A baggage tractor's right chain case needs its inner wall and roof, 100 a year, oil-tight, between a side plate at y = -422, end plates at x = -704 and 700, and a belly whose top passes (x, z) = (±100, 404), (±420, 304), (618, 304) and (696, 441), then stands upright to (696, 485) (origin on the ground amid the wheels; x forward, y left, z up). A gearbox plate, 236 mm long from z = 406 to 678, lies on the wall's inboard face at y = -275; the gearbox's 160 mm spigot passes through at x = -131, z = 560, and chains pull 14.6 kN up to 95 mm outboard of that face. The lid's gasket lies at z = 690 round twelve 16 mm posts (x = ±134, ±402, ±670; y = -299.5, -407.5), sprockets 253 mm across and 64 thick go in from above at x = ±510, and a socket spanner must reach the axle ends there at z = 450, through holes that push-in nitrile plugs, made for 32 mm holes in 5 mm sheet, then close.

The case must hold oil, so I make wall and roof from one sheet with a single bend; that leaves no seam along the top inner corner. It is 5 mm S235, laser-cut and folded to a 6.5 mm inside radius. The lower edge is cut to the belly's profile, ready for a continuous weld.

The chain pull tips the gearbox with 14.6 kN × 95 mm = 1.4 kN m. Its mounting plate reaches nearly from belly to roof, so most of that enters the wall close to its supported edges.

The gearbox opening is 172 mm, which leaves 6 mm round the spigot for a sealing weld to the plate. Three roof windows, 88 mm wide, let the chains in; the outer two are 290 mm long and pass a sprocket on edge. Small lands reach into the windows to keep metal round the posts, which stand in 16.25 mm holes. The six holes next to the wall start 4.9 mm from the bend, where 5 mm sheet needs about 10 mm; lasered to size, they would be pulled out of round by the folding. So I have them lasered as 6 mm pilots, which start 10 mm from the bend, and drilled to 16.25 mm after folding. The model shows the finished holes, and unfolds with them; the flat pattern must be given the six pilots in their place before it goes to the laser. Two 32 mm holes face the axle ends.

The part in FreeCAD (millimetres):

```python
"""Right case wall."""

import math
import FreeCAD as App
import Part
from FreeCAD import Vector

X, Y, Z = Vector(1, 0, 0), Vector(0, 1, 0), Vector(0, 0, 1)


def pair(half):
    return (half, -half)


BEND_R = {1.5: 2, 2: 2.5, 3: 3.5, 4: 5, 5: 6.5, 6: 7.5, 10: 22.5}  # inside radius by sheet thickness
BOSS = {8: (16, 22, 14.5), 12: (24, 27, 19)}  # blind, so that no thread leads into the oil: diameter, length, thread depth
BOSS_HOLE = {thread: sizes[0] + 0.25 for thread, sizes in BOSS.items()}
TYRE_D = 900
AXLE_X = 510
AXLE_Z = TYRE_D / 2
HALF_W = 428
SIDE_T = 6
CASE_T = 5
BELLY_T = 4
REAR_T = 8
INNER_W = HALF_W - SIDE_T
TAIL_X = -712
WALL_X = 700
FLOOR_Z, ARCH_Z = 300, 400
CASE_Y, CASE_Z = 275, 690  # inner wall and roof of the chain cases
BELLY_LINE = [(TAIL_X + REAR_T, FLOOR_Z), (-420, FLOOR_Z), (-100, ARCH_Z), (100, ARCH_Z), (420, FLOOR_Z), (620, FLOOR_Z), (WALL_X, 440), (WALL_X, 485)]
LID_Y = (288, 419)
LID_MID = sum(LID_Y) / 2
LID_PITCH, LID_ROW = 268, 54
LID_BOLTS = [Vector((k - 2.5) * LID_PITCH, LID_MID + y, CASE_Z) for k in range(6) for y in pair(LID_ROW)]
ACCESS_HOLE = 32  # in the case wall, opposite each axle's end bolt
LID_WINDOWS = [(-AXLE_X, 290), (0, 480), (AXLE_X, 290)]  # middle, length
DRIVE_X = 131
DRIVE_Z = 560
GEARBOX_SPIGOT = 160


def holes(d, places, way=Z, depth=20, above=20):
    """Holes from above each place down to depth under it."""
    return [Part.makeCylinder(d / 2, depth + above, at - way * depth, way) for at in places]


def bent_line(points, t, depth):
    """The edges that lie depth to the left of a line of corners, in a sheet that is t thick on that side."""
    points, r = [Vector(x, y, 0) for x, y in points], BEND_R[t]
    ways = [(b - a).normalize() for a, b in zip(points, points[1:])]
    at, edges = points[0] + Z.cross(ways[0]) * depth, []
    for corner, a, b in zip(points[1:], ways, ways[1:]):
        turn = math.atan2(a.cross(b).z, a.dot(b))
        radius = r + t if turn > 0 else -r  # negative where the line turns right
        left_a, left_b = Z.cross(a), Z.cross(b)
        centre = corner - a * (radius * math.tan(turn / 2)) + left_a * radius
        start = centre - left_a * (radius - depth)
        middle = centre - (left_a + left_b).normalize() * (radius - depth)
        end = centre - left_b * (radius - depth)
        edges += [Part.LineSegment(at, start).toShape(), Part.Arc(start, middle, end).toShape()]
        at = end
    return edges + [Part.LineSegment(at, points[-1] + Z.cross(ways[-1]) * depth).toShape()]


def ends(edges):
    return edges[0].Vertexes[0].Point, edges[-1].Vertexes[-1].Point


def strip(points, t):
    """The section of a bent sheet that lies to the left of a line of corners."""
    near, far = bent_line(points, t, 0), bent_line(points, t, t)
    first, last = [Part.LineSegment(a, b).toShape() for a, b in zip(ends(near), ends(far))]
    return Part.Face(Part.Wire([*near, last, *reversed(far), first]))


def lid_windows():
    windows = []
    for x, length in LID_WINDOWS:
        window = Part.makeBox(length, 88, 20, Vector(x - length / 2, LID_MID - 44, CASE_Z - 10))
        window = window.makeFillet(12, [e for e in window.Edges if e.BoundBox.ZLength > 10])
        windows.append(window.cut(holes(28, LID_BOLTS)))
    return windows


def case_wall(drive_x):
    section = strip([(INNER_W, CASE_Z), (CASE_Y, CASE_Z), (CASE_Y, FLOOR_Z)], CASE_T)
    section.Placement = App.Placement(Vector(TAIL_X + REAR_T, 0, 0), App.Rotation(Vector(1, 1, 1), 120))
    wall = section.extrude(X * (WALL_X - TAIL_X - REAR_T))

    floor = bent_line(BELLY_LINE, BELLY_T, BELLY_T)
    first, last = ends(floor)
    under = Part.makePolygon([last, last + X * 20, Vector(last.x + 20, 0, 0), Vector(first.x, 0, 0), first])
    below = Part.Face(Part.Wire([*floor, *under.Edges]))
    below.Placement = App.Placement(Vector(0, 0, 0), App.Rotation(X, 90))
    wall = wall.cut(below.extrude(Y * HALF_W))

    wall = wall.cut(holes(GEARBOX_SPIGOT + 12, [Vector(drive_x, CASE_Y, DRIVE_Z)], Y))
    wall = wall.cut(holes(ACCESS_HOLE, [Vector(x, CASE_Y, AXLE_Z) for x in pair(AXLE_X)], Y))
    wall = wall.cut(holes(BOSS_HOLE[8], LID_BOLTS))  # finished size; the row next to the bend is lasered as 6 mm pilots, and drilled after folding
    return wall.cut(lid_windows())


part = case_wall(-DRIVE_X)

result = part.mirror(Vector(0, 0, 0), Y)
Part.show(result)
```
